Hold up a drone's hook rod in flight, then let it drop when a small servo turns.

- Datum: the servo shaft's axis, which runs lengthwise in the aircraft.
- The rod, 8 in diameter, runs parallel to the shaft, its centre 13.3 straight below.
- Springs and weight press the rod down with about 10 N in a gust.
- The shaft's end is a 3.1 mm square, 1.9 long from the shaft's shoulder, with an M2 screw along its axis.
- The servo turns 50° to release, with 0.3 N m. The rod must then fall free, and must not be lifted or jammed on the way.
- Weather, grit from the landing area.
- 60 a year.

A J-shaped finger does it: a leg beside the rod and a toe beneath. I cut it by laser from 2 mm stainless steel, which needs no coating where the rod rubs.

The toe's upper face is flat and 17.35 mm below the shaft's axis; the rod's lowest point is at 17.3 mm. Every point on that face is at least 17.35 mm from the axis, so turning it never lifts the rod. The servo overcomes only friction: 10 N x 0.3 x 17 mm = 0.05 N m.

The rod presses straight below the shaft, so its load does not try to turn the servo. The toe reaches 4 mm past the centre, as far as the rod's side. After 50° its tip is 10.7 mm to the other side, well clear of the rod's 4 mm radius.

The leg is 5 mm wide and 0.6 mm from the rod. A 3.2 mm square hole takes the shaft, and the screw's head holds the finger on.

The part in FreeCAD (millimetres):

```python
"""Latch finger. The origin is on the servo shaft's axis, at the middle of the thickness; y points down."""

import math

import FreeCAD as App
import Part
from FreeCAD import Vector

HOOK_AT = (-648, -35)
HOOK_D = 8
LATCH_AT = (-1071, -21.7)
LATCH_T = 2


def outline(points):
    """A face through corners (x, y), or (x, y, radius) where they are rounded."""
    corners = []
    for before, here, after in zip([points[-1], *points], points, [*points[1:], points[0]]):
        p, r = Vector(*here[:2]), here[2] if len(here) > 2 else 0
        if not r:
            corners.append([p])
            continue
        u, v = (Vector(*before[:2]) - p).normalize(), (Vector(*after[:2]) - p).normalize()
        half = u.getAngle(v) / 2
        middle = (u + v).normalize()
        corners.append([p + u * (r / math.tan(half)), p + middle * (r / math.sin(half) - r), p + v * (r / math.tan(half))])
    edges = []
    for a, b in zip(corners, [*corners[1:], corners[0]]):
        if len(a) == 3:
            edges.append(Part.Arc(*a).toShape())
        edges.append(Part.LineSegment(a[-1], b[0]).toShape())
    return Part.Face(Part.Wire(edges))


def plate(face, thickness):
    """A flat piece about its middle plane."""
    return face.translated(Vector(0, 0, -thickness / 2)).extrude(Vector(0, 0, thickness))


toe, leg = LATCH_AT[1] - HOOK_AT[1] + HOOK_D / 2 + 0.05, -HOOK_D / 2 - 0.6
face = outline([(4, -4, 4), (4, 5, 3), (leg, 7, 1), (leg, toe, 1), (4, toe), (4, toe + 3.5, 1), (leg - 5, toe + 5, 4), (leg - 5, 4.5, 4), (-2.2, -4, 4)])

shaft_hole = Part.makeBox(3.2, 3.2, LATCH_T + 2, Vector(-1.6, -1.6, -LATCH_T / 2 - 1))
result = plate(face, LATCH_T).cut(shaft_hole)
Part.show(result)
```
